We need a bracket on the tail of a small quadcopter to hold a capacitor and a video antenna. 100 a year, used outdoors at 0 to 40 °C.

Datum: the floor's top face, midway between its two 2.4 mm holes, which are 8.8 mm apart across the craft. The holes are counterbored from below, leaving 1.2 mm of floor. The floor ends 9.5 mm aft.

- Capacitor: 10 mm diameter, 16 mm long, lying fore and aft, axis 8.4 mm up, from 3.5 mm ahead to 12.5 mm aft. It is already in place when the bracket slides in from behind, through a gap 14.4 mm wide.
- Antenna: soft 3 mm stem, 75 mm long, 1.5 g. Its lower end is 18.5 mm aft and 3.3 mm up, and it leans aft at 45°. It must change by hand. Its 1.1 mm lead, with a plug under 2.6 mm wide, runs forward along the centreline.

A hard landing is 100 g: 1.5 N at the antenna's middle.

The capacitor is there first, so its seat has to be open above: a saddle 6 mm long and 13.6 mm wide, bored 10.3 mm to leave a film of silicone adhesive.

A boom 7 mm wide and 3.6 mm high runs aft to the antenna. A duct 2.6 mm wide, open on top, passes the lead and plug and leaves walls of 2.2 mm. At the floor's end the landing gives 1.5 N × 36 mm = 54 N·mm; on a section modulus of about 10.6 mm³ that is 5 MPa, little for PETG.

The clip is bored 2.6 mm, so it squeezes the soft stem by 0.4 mm. Its 2 mm mouth faces forward and up and widens outward, so the antenna snaps in sideways. A 1.6 mm notch lets the lead out of the stem.

I print it solid from filament, standing on its flat foot. The layers then run along the boom, and the clip's back rises at 45° without support. Two 1.6 mm pilot holes take pointed 2 × 6 mm thread-cutting screws from below. The holes open into the saddle: the points end 0.5 mm short of the capacitor, and an 8 mm screw would cut into it.

The part in FreeCAD (millimetres):

```python
"""Tail mount. The origin is amid the craft, at the floor's underside; +x is aft, +z up. The brief's datum lies at (26.5, 0, 3)."""

import math
import FreeCAD as App
import Part
from FreeCAD import Vector

PLATE = 3
M2_PILOT = 1.6
CAP = 10
CAP_LENGTH = 16
CAP_X = 23
CAP_Z = 11.4
MOUNT_X, MOUNT_LENGTH, MOUNT_WIDTH, MOUNT_SCREWS = 26.5, 6, 13.6, 8.8  # the tail mount's saddle
BOOM, BOOM_TOP, DUCT, DUCT_Z = 7, 6.6, 2.6, 4  # its boom, with a duct that passes the antenna's lead and U.FL plug
LEAD_NOTCH = 1.6  # from the duct through the antenna's seat, where the lead leaves the stem
CLIP_LENGTH, CLIP_BACK, CLIP_LIP, CLIP_MOUTH = 9, 3, 2.2, 2  # its open clip: along the antenna, behind and ahead of the antenna's axis, between the lips
PLAY, GLUE_GAP, SQUEEZE = 0.3, 0.3, 0.4  # on the diameter: a slip fit, round the capacitor, on the antenna's soft sleeve
ANTENNA = 3
ANTENNA_X = 45
ANTENNA_Z = 6.3
RAKE = 45
COAX = 1.1
ANTENNA_AT = App.Placement(Vector(ANTENNA_X, 0, ANTENNA_Z), App.Rotation(Vector(0, 1, 0), 90 - RAKE))
MOUNT_HOLES = [(MOUNT_X, side * MOUNT_SCREWS / 2) for side in (1, -1)]

# Stands on the floor's tail: an open saddle for the capacitor, and a boom with a raked clip that the antenna snaps into sideways
front, rake = MOUNT_X - MOUNT_LENGTH / 2, math.radians(RAKE)


def clip(along, behind):
    return ANTENNA_AT.multVec(Vector(behind, -BOOM / 2, along))


def down_to(z, behind):
    return clip((z - clip(0, behind).z) / math.sin(rake), behind)


side = [
    Vector(front, -BOOM / 2, PLATE),
    down_to(PLATE, CLIP_BACK),
    clip(CLIP_LENGTH, CLIP_BACK),
    clip(CLIP_LENGTH, -CLIP_LIP),
    down_to(BOOM_TOP, -CLIP_LIP),
    Vector(front, -BOOM / 2, BOOM_TOP),
]
boom = Part.Face(Part.makePolygon(side + side[:1])).extrude(Vector(0, BOOM, 0))
boom = boom.makeFillet(1, [max(boom.Edges, key=lambda e: e.CenterOfMass.x)])

saddle = Part.makeBox(MOUNT_LENGTH, MOUNT_WIDTH, CAP_Z - PLATE, Vector(front, -MOUNT_WIDTH / 2, PLATE))
saddle = saddle.makeFillet(1, [e for e in saddle.Edges if e.BoundBox.ZLength > 1])
mount = boom.fuse(saddle).removeSplitter()

mount = mount.cut(Part.makeCylinder((CAP + GLUE_GAP) / 2, CAP_LENGTH + 1, Vector(CAP_X, 0, CAP_Z), Vector(1, 0, 0)))
mount = mount.cut(Part.makeBox(ANTENNA_X - front - 0.5, DUCT, CAP_Z, Vector(front, -DUCT / 2, DUCT_Z)))
mount = mount.cut(Part.makeBox(ANTENNA_X - front + COAX / 2, LEAD_NOTCH, CAP_Z, Vector(front, -LEAD_NOTCH / 2, DUCT_Z)))

# the clip's bore, and its mouth with a lead-in
bore = Part.makeCylinder((ANTENNA - SQUEEZE) / 2, CLIP_LENGTH)
half = [(0, CLIP_MOUTH / 2), (-ANTENNA / 2, CLIP_MOUTH / 2), (-CLIP_LIP, (ANTENNA + PLAY) / 2)]
points = [Vector(x, y, 0) for x, y in half] + [Vector(x, -y, 0) for x, y in half[::-1]]
mouth = Part.Face(Part.makePolygon(points + points[:1])).extrude(Vector(0, 0, CLIP_LENGTH))
mount = mount.cut(bore.fuse(mouth).transformed(ANTENNA_AT.toMatrix()))

for x, y in MOUNT_HOLES:
    mount = mount.cut(Part.makeCylinder(M2_PILOT / 2, CAP_Z, Vector(x, y, 0)))

result = mount.removeSplitter()
Part.show(result)
```
